Two roof lids of a rover body meet at a seam that runs across the body, and both need support there. The same member must carry a 10 kg instrument load, which may all stand at its middle.

Datum: the seam's centre, at the lids' underside; x forward, y across, z up. Lid screws are M3, at x ±8 and y ±90 and ±265. On each side a frame bar runs fore and aft. Its horizontal leg is 5 mm thick, lies directly under the lids and reaches in to y ±280; its upright leg has its inner face at y ±293. Each horizontal leg has a countersunk M3 hole at x -8, y ±286, from above.

Stay within 20 mm below the lids and 40 mm of width, since wiring runs underneath. Indoors, dusty. Two a year.

The member must touch the lids in the middle yet pass under the frame legs at its ends. A 30 × 12 mm 6061 flat bar with stepped ends does both. It is sawn to 584 mm, 1 mm clear of each upright leg. The top is cut down by 5 mm beyond y ±279.5, which leaves 7 mm under the legs.

The 30 mm width takes both rows of lid screws, 16 mm apart, with 5.5 mm of metal outside each 3 mm thread. All threads go right through, so instruments can use longer screws in the same places.

With 98 N at the middle of a 572 mm span, bending is 14 N m over 720 mm³, or 20 MPa. Stiffness matters more: the bar sags about 1.3 mm, which the lids tolerate. At the steps the lever from screw to full section is only 6.5 mm, so 7 mm is ample.

CAD program (build123d, mm):

```python
"""Roof bar. The origin is under the seam's centre, on the bar's underside; the lids lie on z = 12."""

from build123d import *

BODY_W = 600
SHEET = 2
BAR_LEG = 20
BAR_WALL = 7
SCREW_LINE = 14
SEAM_X = 130
SEAM_LINE = 8
HANGER_X, HANGER_Y = SEAM_X - SEAM_LINE, BODY_W / 2 - SCREW_LINE  # screws that hang the roof bars under the side bars
ROOF_BAR, ROOF_STEP_Y, ROOF_STATIONS = (30, BODY_W - 2 * BAR_WALL - 2, 12), BODY_W / 2 - BAR_LEG - 0.5, (-265, -90, 90, 265)
ROOF_STEP = ROOF_BAR[2] - (BAR_WALL - SHEET)
ROOF_BAR_HOLES, ROOF_BAR_HANGERS = [(x, y) for x in (-SEAM_LINE, SEAM_LINE) for y in ROOF_STATIONS], [(HANGER_X - SEAM_X, s * HANGER_Y) for s in (-1, 1)]
LOW = (Align.CENTER, Align.CENTER, Align.MIN)
HIGH = (Align.CENTER, Align.CENTER, Align.MAX)


def face(axis, at, way):
    """The plane of a face that looks along +axis or -axis, with its two other coordinates in the order x, y, z."""
    def place(u, v):
        spot, normal = {"x": ((at, u, v), (way, 0, 0)), "y": ((u, at, v), (0, way, 0)), "z": ((u, v, at), (0, 0, way))}[axis]
        return Plane(origin=spot, z_dir=normal).location
    return place


def holes(on, points, d, depth):
    with Locations(*(on(*p) for p in points)):
        Cylinder(d / 2, depth, align=HIGH, mode=Mode.SUBTRACT)


points = ROOF_BAR_HOLES
hangers = ROOF_BAR_HANGERS

width, length, thickness = ROOF_BAR
with BuildPart() as p:
    Box(width, length, ROOF_STEP, align=LOW)
    Box(width, 2 * ROOF_STEP_Y, thickness, align=LOW)
    holes(face("z", thickness, 1), points + hangers, 3, thickness)

result = p.part
```
